Two springs pull a press's ram down, and each needs a fixed point on the base. Design that point; one design serves both sides, so we need 300 a year.

Datum is the base's top face. The base has an M5 thread, 12 mm deep, for each spring. The spring ends in a loop of 2.5 mm wire, whose hold must be 12 mm above the base. It pulls straight up with up to 170 N, and the loop rocks slightly as the ram travels. The loop has to face a set direction, so the part must lock at any angle. The edge of the jack's flange is 7.5 mm from the thread's axis. Expect grit, oil mist and bare metal rubbing on metal.

A small post with a cross hole is enough. The hole is 3.3 mm, so the 2.5 mm loop passes and can rock, and it lies 12 mm up as asked.

The lower part is threaded M5 and goes 8 mm into the base. The thread continues 6.5 mm above it, for a nut. The post is turned until the hole faces the spring, then the nut locks it; an M5 nut clears the flange.

The head is 6 mm across, a little more than the thread, because the hole takes most of it away: 9.5 mm² remains, and 170 N gives 18 MPa.

Turned from free-cutting steel bar and cross-drilled. Nickel plating protects it where paint would rub off under the loop.

CAD program (CadQuery, mm):

```python
"""Spring anchor."""

import cadquery as cq

EYE_D = 3.3
ANCHOR_D, ANCHOR_IN, ANCHOR_H, ANCHOR_HEAD, ANCHOR_EYE = 6, 8, 16, 8, 12

neck = ANCHOR_H - ANCHOR_HEAD
shank = (
    cq.Workplane("XY", origin=(0, 0, -ANCHOR_IN))
    .circle(5 / 2)
    .extrude(ANCHOR_IN + neck)
    .faces("<Z")
    .chamfer(0.6)
)
head = (
    cq.Workplane("XY", origin=(0, 0, neck))
    .circle(ANCHOR_D / 2)
    .extrude(ANCHOR_HEAD)
    .faces(">Z")
    .chamfer(0.5)
)
eye = (
    cq.Workplane("YZ", origin=(0, 0, ANCHOR_EYE))
    .circle(EYE_D / 2)
    .extrude(ANCHOR_D, both=True)
)

result = shank.union(head).cut(eye)
```
